An emergency stop button has to sit in the flank of a towing robot where passing things don't catch it, yet a hand can strike it and fingers can twist it free. The flank is a 3 mm plastic wall with an opening made of three 50 mm holes in a row, 20 mm apart; the button has a head 40 mm across whose top stands 39 mm above its mounting face, and a 22 mm threaded neck with a nut behind. Its head may stand no more than 12 mm proud of the wall, and no less than 10. Needed is the recess that holds it, 300 a year, in the warning colour that goes behind a red stop.

To leave the head 11 mm proud, the mounting face must lie 39 − 11 = 28 mm behind the wall's surface. That makes a deep, thin-walled cup, and at 300 a year it is printed in PA12 and dyed yellow, without a mould.

The cup is oblong, 86 by 42 mm inside. Across, the 40 mm head has 1 mm on each side; lengthwise it has 23 mm at each end, room for two fingers to grip and twist it.

Outside it measures 89.5 by 45.5 mm. The three holes make an opening 90 mm long, and 45.8 mm wide at the cusps between them, so the cup just passes. A collar of 104 by 64 mm, 2 mm thick, hides the scalloped edge and gives a face for bonding to the wall.

The side walls are 1.75 mm thick. The floor, which takes the blow, is 3 mm, with a 22.5 mm hole for the neck.

The model, in FreeCAD:

```python
"""Stop cup."""

import FreeCAD as App
import Part
from FreeCAD import Vector

SHELL_WALL = 3
STOP_HOLE = 22.5
STOP_SUNK = 28
CUP = (89.5, 45.5)
CUP_WALL = 1.75
CUP_COLLAR = (104, 64)


def slot(length, width, z, height):
    """An upright slot-shaped solid, its low side at z."""
    r = width / 2
    x = length / 2 - r
    wire = Part.Wire([
        Part.LineSegment(Vector(-x, -r, z), Vector(x, -r, z)).toShape(),
        Part.Arc(Vector(x, -r, z), Vector(x + r, 0, z), Vector(x, r, z)).toShape(),
        Part.LineSegment(Vector(x, r, z), Vector(-x, r, z)).toShape(),
        Part.Arc(Vector(-x, r, z), Vector(-x - r, 0, z), Vector(-x, -r, z)).toShape(),
    ])
    return Part.Face(wire).extrude(Vector(0, 0, height))


def edges_at(shape, z):
    """The edges of the shape that lie at height z."""
    return [e for e in shape.Edges if abs(e.CenterOfMass.z - z) < 1e-4]


collar = slot(*CUP_COLLAR, 0, 2)
collar = collar.makeChamfer(0.5, edges_at(collar, 2))

bottom = -STOP_SUNK - SHELL_WALL
body = slot(*CUP, bottom, -bottom)
body = body.makeChamfer(1, edges_at(body, bottom))

cup = collar.fuse(body).removeSplitter()
cup = cup.cut(slot(*(side - 2 * CUP_WALL for side in CUP), -STOP_SUNK, STOP_SUNK + 2))
cup = cup.cut(Part.makeCylinder(STOP_HOLE / 2, SHELL_WALL, Vector(0, 0, bottom)))

result = cup.removeSplitter()
Part.show(result)
```
